A thin formed ABS cover has to be held to a 4 mm aluminium plate by screws that come from behind the plate. What's missing is the piece in between, two for each cover, forty a year.

The cover's flat inner face lies 19.6 mm from the plate and is 96.9 mm wide between its rounded corners. The plate has 4.5 mm holes in pairs, 64 mm apart across the cover, for M4 × 16 screws. Along the cover there are other screw heads that begin 12.7 mm from the line of the holes, so stay clear of them. At one of the two places a sliding fork passes under the block, 0.2 mm below the plate's face.

Nothing may show on the cover's outside. Allow 200 N pulling the cover off when it catches on something.

Since nothing may show outside, the block is bonded to the cover and tapped from the plate's side. ABS on ABS bonds well, so the block is ABS too: sawn from bar, drilled and tapped, with no tool.

It is 19.6 mm high and fills the space exactly, so the screws pull it against the plate without drawing the cover in. The length of 96 mm uses nearly all of the 96.9 mm flat. The width of 16 mm puts its edge 8 mm from the hole line, almost 5 mm short of the nearest screw heads. Each bond has 16 × 96 = 1,536 mm²; 200 N on one block alone is 0.13 MPa.

The two M4 threads are 14 mm deep, and a 16 mm screw uses 12 of them after the plate. The drilled holes end nearly 3 mm below the bonded face, so they never break through. The underside is flat, and the fork passes beneath it.

CAD program (build123d, mm):

```python
"""Cover block."""

import functools
import math
from build123d import *

PITCH = {3: 0.5, 4: 0.7, 5: 0.8, 6: 1, 8: 1.25}  # ISO coarse threads
OUTER_Y, OUTER_T = 210, 4
COVER_Y, COVER_DEPTH = 215, 21
COVER_WALL = 2.4
BLOCK_X = (-115, 290)
BLOCK = (16, 96)
BLOCK_H = COVER_Y + COVER_DEPTH - COVER_WALL - OUTER_Y - OUTER_T
COVER_SCREWS = [(x, j * 32) for x in BLOCK_X for j in (-1, 1)]
COVER_THREAD = 14


def sind(a):
    return math.sin(math.radians(a))


def cosd(a):
    return math.cos(math.radians(a))


UP = (Align.CENTER, Align.CENTER, Align.MIN)
CUT = Mode.SUBTRACT


def outline(points, plane=Plane.XY):
    """A face through (x, y) or (x, y, corner radius)."""
    spots, ends = [Vector(p[0], p[1]) for p in points], []
    for k, p in enumerate(points):
        here, r = spots[k], p[2] if len(p) > 2 else 0
        a, b = (spots[k - 1] - here).normalized(), (spots[(k + 1) % len(spots)] - here).normalized()
        half = a.get_angle(b) / 2
        run = r * cosd(half) / sind(half)
        ends.append((here + a * run, here + (a + b).normalized() * (r / sind(half) - r) if r else None, here + b * run))
    edges = []
    for (start, middle, end), following in zip(ends, ends[1:] + ends[:1]):
        if middle is not None:
            edges.append(Edge.make_three_point_arc(start, middle, end))
        if (following[0] - end).length > 1e-6:
            edges.append(Edge.make_line(end, following[0]))
    face = Face(Wire(edges))
    return plane * (face if face.normal_at().Z > 0 else -face)


@functools.cache
def tapped(m, depth):
    """A blind tapped hole down from the origin, with the drilled room under its thread."""
    core = m - PITCH[m]
    floor = -depth - 2.5 * PITCH[m]
    return Solid.revolve(outline([(0, 0), (m / 2, 0), (m / 2, -depth), (core / 2, -depth), (core / 2, floor), (0, floor - 0.3 * core)], Plane.XZ), 360, Axis.Z)


def facing(point, way):
    """The place at point whose Z looks along way."""
    return Location(Plane(point, z_dir=way))


with BuildPart() as block:
    Box(*BLOCK, BLOCK_H, align=UP)
    with Locations(*(facing((0, y, 0), (0, 0, -1)) for _, y in COVER_SCREWS[:2])):
        add(tapped(4, COVER_THREAD), mode=CUT)

result = block.part
```
